- Pawl that keeps the screwed collar of a drone's arm from working loose under vibration. One finger must release it, with less than 10 N.
- Datum: z = 0 at the body's end face, outward along the arm.
- The collar ends at z = 29.3 when tight; unscrewing carries it up to 6.75 mm further out. Inside its last 2.8 mm are 18 notches between radius 28.9 and 29.9 mm, 3.6 mm wide at the bottom. One flank of each is steep, the other a ramp; the collar must click past as it is tightened.
- The piece sits on the arm's underside, a slim cone of radius 28.0 mm at z = 28 and 27.3 mm at z = 50. The arm has two 3.3 mm holes there, at z = 56 and 64.
- Outdoors, in rain; used daily.
- 1,800 a year.

A leaf spring does the whole job in one piece: it pushes itself into a notch, rides over the ramps, and a finger flattens it. Stainless 301 spring strip, 0.5 mm thick, stands the rain and the repeated bending.

The leaf bends up by 3.2° at z = 50 and runs 23 mm to its tip at z = 27, so it overlaps the notches by 2.3 mm. The tip rises 1.3 mm. Its outer face then lies at radius 29.8 mm, inside the notch; pressed flat it drops to 28.5 mm, clear of the teeth at 28.9 mm.

At 8 mm wide the leaf's stiffness is about 4 N/mm at the tip, so flattening it would take about 5 N there. A finger reaches it some 17 mm from the bend, where it takes about 8 N and stresses the bend to some 420 MPa, low for spring strip. The last 4 mm are 3 mm wide, to enter the notch. About 20 mm stay outside the tight collar for the finger. It must hold the leaf down while the collar unscrews, and give way toward the bend as the collar comes out over the leaf. With the collar the full 6.75 mm out, the finger presses some 10 mm from the bend; the teeth then need the leaf only 0.5 mm lower, but that takes about 11 N, over the 10 N allowed. The strip must therefore be 0.4 mm thick instead of 0.5 mm: it is half as stiff, which brings this under 6 N, and its tip still reaches radius 29.7 mm in the notch.

Behind the bend, two 3.3 mm holes take rivets, so the leaf can't swivel.

CAD program (build123d, mm):

```python
"""Collar lock. The origin is on the arm's skin at the bend, z = 50 in the brief; x runs toward the collar, z out of the skin."""

import math
from build123d import *

SMALL_RIVET = 3.2
RIVET_PLAY = 0.1
LOCK_T, LOCK_W, LOCK_TIP_W, LOCK_L, LOCK_TAPER = 0.5, 8, 3, 23, (4, 11)  # a leaf under the arm, pressed flat to undo the collar
LOCK_RIVETS = (6, 14)
LOCK_LIFT = 3.2
LOCK_BEND_R = 4


def tan(degrees):
    return math.tan(math.radians(degrees))


def lock_outline():
    """The leaf in the flat, its bend at x = 0."""
    half = [(-LOCK_RIVETS[1] - LOCK_W / 2, LOCK_W / 2), (LOCK_L - LOCK_TAPER[1], LOCK_W / 2), (LOCK_L - LOCK_TAPER[0], LOCK_TIP_W / 2), (LOCK_L, LOCK_TIP_W / 2)]
    with BuildSketch() as leaf:
        Polygon(*[(x, -y) for x, y in half], *half[::-1], align=None)
        fillet(leaf.vertices().group_by(Axis.X)[0], LOCK_W / 4)
        with Locations(*[(-x, 0) for x in LOCK_RIVETS]):
            Circle((SMALL_RIVET + RIVET_PLAY) / 2, mode=Mode.SUBTRACT)
    return leaf.sketch


with BuildPart() as lock:
    with BuildSketch(Plane.XZ) as side:
        under = [(-2 * LOCK_L, 0), (0, 0), (2 * LOCK_L, 2 * LOCK_L * tan(LOCK_LIFT))]
        Polygon(*under, *[(x, z + LOCK_T) for x, z in under[::-1]], align=None)
        fillet(side.vertices().filter_by_position(Axis.X, -1, 1), LOCK_BEND_R)
    extrude(amount=LOCK_W, both=True)
    extrude(lock_outline(), LOCK_W, both=True, mode=Mode.INTERSECT)

result = lock.part
```
